We need the deck of a gantry's cross carriage, 50 a year. x counts from the ram's middle, y back from the bridge's front face.

- Below: four guide blocks centred at x = ±92, y = 20 and 140, each with M5 on 36 x 32 mm. Their grease elbows rise at x = ±135.75.
- Y reducer, upright on top: axis at (220, 98), 80 mm pilot, M8 on a 108 mm square, flange 130 mm. Its pinion hangs through.
- Ram housing on top: back plate at y = -32 to -16, two ribs behind it at x = ±92, side plates at x = ±66 forward to y = -156. The back plate has dowels at x = ±78, y = -24; their distance varies by 0.05 mm. Nine M6 screws hold the housing from below: at x = 0 and ±45, y = -24; at x = ±92, y = 70 and 170; at x = ±66, y = -124.
- The ram, 95 mm wide over its rails, passes through from y = -152 to -38. It is fitted from the front.
- A bumper and two 12 mm switches hang at y = 182: the bumper on two M8 at x = 16 and 34, the switches at x = -63 and 113. A cable chain pulls at the rear edge, y = 208, on two M5 at x = -86 and -60.
- Also on top: a sensor box on two M5 at x = ±38, y = 90, and an M5 earth screw at (-40, 150).

If the ram overruns with its drive still pushing, it lands on the housing at y = -166 with up to 7.5 kN.

Everything on the carriage is located from this one plate, so it is milled from 6061 with bore, dowel holes and block holes in one set-up. That keeps the pinion's axis square to the guides. Its distance from the rack is set at assembly: the block screws have 0.25 mm of play each way, in which the plate is shifted until the pinion runs with 0.1 mm of backlash, before they are drawn down.

An overrun's 7.5 kN at y = -166 bends the plate over the front blocks with 1400 N m. On 260 x 16 mm, with the screw holes taken off, that is about 150 MPa, under two thirds of the yield stress of 6061-T6, 240 MPa; 16 mm also leaves depth for sunk screw heads on both faces.

The front is a fork, because the ram comes in from there. Its gap is 104 mm wide, 4.5 mm clear on each side, and ends at y = -34. A wing to x = 295 carries the reducer clear of the ribs. It covers the right-hand grease elbows, so 16 mm holes reach them; the left ones stand outside the edge.

One dowel has a round hole, the other a slot along the line between them, which takes up the 0.05 mm. The chain's two M5 threads are tapped into the rear edge.

The model, in CadQuery:

```python
"""Carriage plate."""

import cadquery as cq

PITCH = {4: 0.7, 5: 0.8, 6: 1, 8: 1.25, 12: 1.75, 14: 2}
CORE = {4: 3.3, 5: 4.2, 6: 5, 8: 6.8, 12: 10.2, 14: 12}
CLEAR = {4: 4.5, 5: 5.5, 6: 6.6, 8: 9, 14: 16}
CBORE = {5: 10, 6: 11, 8: 15}
SINK = {5: 5.5, 6: 7, 8: 9}
DOWEL_D = 6
DOWEL_L = 20
DOWEL_DEPTH, DOWEL_SLOT = DOWEL_L / 2 + 1, (8, DOWEL_D + 0.02)  # the slot lies along the line between two dowels, and takes up the scatter of their distance
LEAD_IN = 0.5
BUFFER = (30, 40, 8, 12)
Y_LEAD = 30
BLOCK = {25: dict(w=48, l=84, body=58, h=36, under=5.5, pitch=(35, 35), screw=6, deep=6), 20: dict(w=44, l=77.5, body=50.5, h=30, under=4.6, pitch=(36, 32), screw=5, deep=6)}
Y_NIPPLE = (5, 28)
GREASE_HOLE = 16
MODULE = 2
TEETH = 24
PINION_R = MODULE * TEETH / 2
RACK = 24
RACK_HOLE = 8
MESH = RACK - MODULE + PINION_R
BRIDGE_W = 160
FLAT_SLOTS = (20, 60, 100, 140)
SEAT_PLAY = 0.5
Y_BUFFER_OFF = 22
STRIKER, STRIKER_PITCH, STRIKER_X = (36, 30, 65), 18, 25
STRIKER_Y = BRIDGE_W + Y_BUFFER_OFF
DECK_T = 16
RAM_W = 60
BACK_W, BACK_T, BACK_Y = 200, 16, -32
WALL_T = 12
FRONT_T = 20
SIDE_L = 124
SIDE_X = RAM_W / 2 + BLOCK[20]["h"]
FRONT_Y = BACK_Y - SIDE_L - FRONT_T
RIB_T = 16
RIB_X = (BACK_W - RIB_T) / 2
DECK_HALF, DECK_BACK, WING_X, WING_Y, DECK_NOSE = 130, 208, 295, (5, 173), 44
RAM_WINDOW = (104, -34)  # width and back of the fork that takes the ram from the front
BACK_FEET, RIB_FEET, BACK_DOWELS, SIDE_FOOT = (-45, 0, 45), (70, 170), (-78, 78), -92
Y_DRIVE_X, Y_DRIVE_Y = 220, FLAT_SLOTS[1] - RACK_HOLE + MESH
PILOT_D = 80
Y_REDUCER = dict(flange=130, pitch=108, ring=34, head=112, head_h=60, neck=20)
CARRIER_X = -73
CARRIER_SCREWS = 26
SWITCH_D = 12
Y_SWITCHES = [STRIKER_X + s * (STRIKER[0] / 2 + BUFFER[1] + Y_LEAD) for s in (-1, 1)]
HUB_SCREWS = 76
DECK_HUB_Y = 90
DECK_EARTH = (-40, 150)
SIDES = (-1, 1)


def corners(a, b=None):
    """The four corners of a centred rectangle or square."""
    return [(i * a / 2, j * (b or a) / 2) for i in SIDES for j in SIDES]


Y_BLOCKS = [(s * RIB_X, y) for s in SIDES for y in FLAT_SLOTS[::3]]
Y_BLOCK_HOLES = [(a + x, b + y) for a, b in Y_BLOCKS for x, y in corners(*BLOCK[20]["pitch"])]
WALL_X = SIDE_X + WALL_T / 2
HOUSING_FEET = [(x, BACK_Y + BACK_T / 2) for x in BACK_FEET] + [(s * RIB_X, y) for s in SIDES for y in RIB_FEET] + [(s * WALL_X, BACK_Y + SIDE_FOOT) for s in SIDES]

nose, tip, (wide, back) = DECK_HALF - DECK_NOSE, FRONT_Y + FRONT_T + SEAT_PLAY, RAM_WINDOW
outline = [(-nose, tip), (-wide / 2, tip), (-wide / 2, back), (wide / 2, back), (wide / 2, tip), (nose, tip), (DECK_HALF, BACK_Y), (DECK_HALF, WING_Y[0]), (WING_X, WING_Y[0]),
           (WING_X, WING_Y[1]), (DECK_HALF, WING_Y[1]), (DECK_HALF, DECK_BACK), (-DECK_HALF, DECK_BACK), (-DECK_HALF, BACK_Y)]
plan = cq.Sketch().polygon(outline + outline[:1]).vertices().fillet(10).reset()

bottom = cq.Workplane("XY")
top = cq.Workplane("XY", origin=(0, 0, DECK_T))
rear = cq.Workplane("XZ", origin=(CARRIER_X, DECK_BACK, DECK_T / 2))

deck = cq.Workplane("XY").placeSketch(plan).extrude(DECK_T)

# H7 for the reducer's pilot
deck = deck.copyWorkplane(top).pushPoints([(Y_DRIVE_X, Y_DRIVE_Y)]).hole(PILOT_D)
deck = deck.faces(">Z").edges("%CIRCLE").edges(cq.selectors.RadiusNthSelector(-1)).chamfer(LEAD_IN)

hole, slot = [(x, BACK_Y + BACK_T / 2) for x in BACK_DOWELS]
deck = (
    deck.copyWorkplane(top)
    .pushPoints([(Y_DRIVE_X + x, Y_DRIVE_Y + y) for x, y in corners(Y_REDUCER["pitch"])])
    .hole(8)
    .pushPoints(Y_BLOCK_HOLES)
    .cboreHole(CLEAR[5], CBORE[5], SINK[5])
    .pushPoints([(RIB_X + BLOCK[20]["l"] / 2 + Y_NIPPLE[0], y) for y in FLAT_SLOTS[::3]])
    .hole(GREASE_HOLE)
    .pushPoints([(STRIKER_X + s * STRIKER_PITCH / 2, STRIKER_Y) for s in SIDES])
    .cboreHole(CLEAR[8], CBORE[8], SINK[8])
    .pushPoints(HOUSING_FEET)
    .hole(CLEAR[6])
    .copyWorkplane(bottom)
    .pushPoints(HOUSING_FEET)
    .circle(CBORE[6] / 2)
    .cutBlind(SINK[6])
    # reamed part way, so that the dowel can't drop out
    .copyWorkplane(top)
    .pushPoints([hole])
    .hole(DOWEL_D - 0.2)
    .pushPoints([hole])
    .hole(DOWEL_D, DOWEL_DEPTH)
    .pushPoints([slot])
    .slot2D(*DOWEL_SLOT)
    .cutBlind(-DOWEL_DEPTH)
    .pushPoints([(x, STRIKER_Y) for x in Y_SWITCHES])
    .hole(SWITCH_D)
    .pushPoints([(s * HUB_SCREWS / 2, DECK_HUB_Y) for s in SIDES] + [DECK_EARTH])
    .hole(5)
)

# Blind threads, drilled three pitches deeper.
for d, depth in ((5, 12), (CORE[5], 12 + 3 * PITCH[5])):
    deck = (
        deck.copyWorkplane(rear)
        .pushPoints([(s * CARRIER_SCREWS / 2, 0) for s in SIDES])
        .circle(d / 2)
        .cutBlind(depth)
    )

result = deck
```
